- Shields a quadcopter's flight controller from knocks and grass.
- Datum: centre of the top of a 36.5 mm square base plate, on which the part stands; z up.
- M3 × 12 screws, heads 5.6 mm across, at ±15.25, ±15.25. Their nuts lie 6 to 8.4 below the datum.
- The base has board bosses at ±10, ±10, 6.7 mm across at the foot and 3.2 high.
- The board is 26 mm square with 3 mm corners, and has a tongue 7.5 mm wide under its USB socket, to y −16. Its top is at z 4.2. Its screws have rounded pan heads, 5 mm across at ±10, ±10, which reach z 6.3 in the middle. Plugs on it reach z 7.1 and x ±8.
- A micro USB socket, 7.5 × 2.5, faces −y at x 3, z 4.2, its mouth at y −16.7. It must take a cable with the part in place; a plug's shell is 5.4 long and goes 3.5 in.
- Six 0.7 mm wires leave at −x and three at +x, already plugged in when the part is fitted from above.
- 50 a year.

The part comes down over wires and a socket that are already in place, so the room for them has to start at the rim.

It is a PLA shell with 1.2 mm walls, printed rim down in 0.1 mm layers so that the hipped roof carries itself. The roof is about 15.4 mm high. At x ±8 its underside is at 9.3 mm, 2.2 mm above the plugs. It is closest to the board's screw heads, whose rounded edges it clears by about 0.5 mm.

Half-round notches of 2 mm radius in the rim pass the wires. The USB window is 9 × 4.8 mm, and behind the skirt its sill is cut away to the rim, so the socket can pass. The socket's mouth then lies 1.55 mm behind the outer face, less than the 1.9 mm of shell that stays outside.

The screw heads sit in 6.3 mm bores, 3 mm above the rim, which puts the tips 0.6 mm past the nuts. The corner posts are relieved by 0.35 mm round the board bosses, so the rim seats flat.

The model, in build123d:

```python
"""Roof cover."""

from math import atan, cos, tan
from build123d import *

UP = (Align.CENTER, Align.CENTER, Align.MIN)
M3_CLEAR = 3.3
CORNERS = [(1, 1), (-1, 1), (-1, -1), (1, -1)]
SMALL_PATTERN, LARGE_PATTERN = 20, 30.5  # the standard 20 x 20 and 30.5 x 30.5 board patterns
DECK_W, DECK_R, ADAPTER_T = 36.5, 3, 1.6
FC_BOSS_D, FC_BOSS_TOP, FC_BOSS_H = 7, 6, 3.2
SKIRT_H, ROOF_H, RIDGE_L, ROOF_R, ROOF_T = 3.8, 16.2, 18, 4, 1.2
SEAT_D, SEAT_Z, SEAT_WALL = 6.3, 3, 1
FC_BOSS_PLAY = 0.35  # between the base plate's bosses and the posts inside the cover's corners
USB_X, USB_W, USB_SILL, USB_H, USB_R = 3, 9, 3.1, 4.8, 1
USB_BACK, USB_WALL, USB_MOUTH_W, USB_MOUTH_H = 14.7, 0.9, 8.2, 3.7
NOTCH_D = 4
FC_T = 1
MICRO_USB = (7.5, 5.5, 2.5)  # micro USB type B socket


def square(pitch):
    """The four places of a square hole pattern."""
    return [(sx * pitch / 2, sy * pitch / 2) for sx, sy in CORNERS]


def make_roof(inset):
    """The hipped roof on its skirt, with every face but the bottom moved in by inset."""
    half, rise = DECK_W / 2, ROOF_H - SKIRT_H
    with BuildPart() as roof:
        for plane, run, mode in ((Plane.XZ, half, Mode.ADD), (Plane.YZ, half - RIDGE_L / 2, Mode.INTERSECT)):
            pitch = atan(rise / run)
            peak = SKIRT_H + half * tan(pitch) - inset / cos(pitch)
            with BuildSketch(plane):
                Polygon((-peak / tan(pitch), 0), (peak / tan(pitch), 0), (0, peak), align=None)
            extrude(amount=DECK_W, both=True, mode=mode)
        fillet([e for e in roof.edges() if e.center().Z > 1], ROOF_R - inset)
        with BuildSketch():
            RectangleRounded(DECK_W - 2 * inset, DECK_W - 2 * inset, DECK_R - inset)
        extrude(amount=ROOF_H, mode=Mode.INTERSECT)
    return roof.part


outside, inside = make_roof(0), make_roof(ROOF_T)
with BuildPart() as room:
    add(inside)
    with Locations(*square(LARGE_PATTERN)):
        Cylinder(SEAT_D / 2 + SEAT_WALL, ROOF_H, align=UP, mode=Mode.SUBTRACT)
    with Locations((0, 0, -ADAPTER_T)), Locations(*square(SMALL_PATTERN)):  # the posts are relieved round the base plate's bosses
        Cone(FC_BOSS_D / 2 + FC_BOSS_PLAY, FC_BOSS_TOP / 2 + FC_BOSS_PLAY, ADAPTER_T + FC_BOSS_H, align=UP)
    with Locations((USB_X, USB_WALL - USB_BACK)):
        Box(USB_W + 2 * ROOF_T, DECK_W, ROOF_H, align=(Align.CENTER, Align.MAX, Align.MIN), mode=Mode.SUBTRACT)
with BuildPart() as cover:
    add(outside)
    add(room.part, mode=Mode.SUBTRACT)
    with Locations(*[(x, y, ROOF_H) for x, y in square(LARGE_PATTERN)]):
        CounterBoreHole(M3_CLEAR / 2, SEAT_D / 2, ROOF_H - SEAT_Z)
    # USB window in its recess
    with BuildSketch(Plane.XZ.offset(USB_BACK)):
        with Locations((USB_X, USB_SILL + USB_H / 2)):
            RectangleRounded(USB_W, USB_H, USB_R)
    extrude(amount=DECK_W, mode=Mode.SUBTRACT)
    with BuildSketch(Plane.XZ):
        with Locations((USB_X, FC_BOSS_H + FC_T + MICRO_USB[2] / 2)):
            RectangleRounded(USB_MOUTH_W, USB_MOUTH_H, USB_R)
    extrude(amount=DECK_W, mode=Mode.SUBTRACT)
    # Behind the skirt the sill is open to the rim, so that the cover comes down over the USB socket
    with Locations((USB_X, ROOF_T - DECK_W / 2)):
        Box(USB_MOUTH_W, DECK_W / 2, FC_BOSS_H + FC_T + USB_R, align=(Align.CENTER, Align.MIN, Align.MIN), mode=Mode.SUBTRACT)
    # A wire notch in the middle of each side of the rim
    Cylinder(NOTCH_D / 2, 2 * DECK_W, rotation=(90, 0, 0), mode=Mode.SUBTRACT)
    Cylinder(NOTCH_D / 2, 2 * DECK_W, rotation=(0, 90, 0), mode=Mode.SUBTRACT)

result = cover.part
```
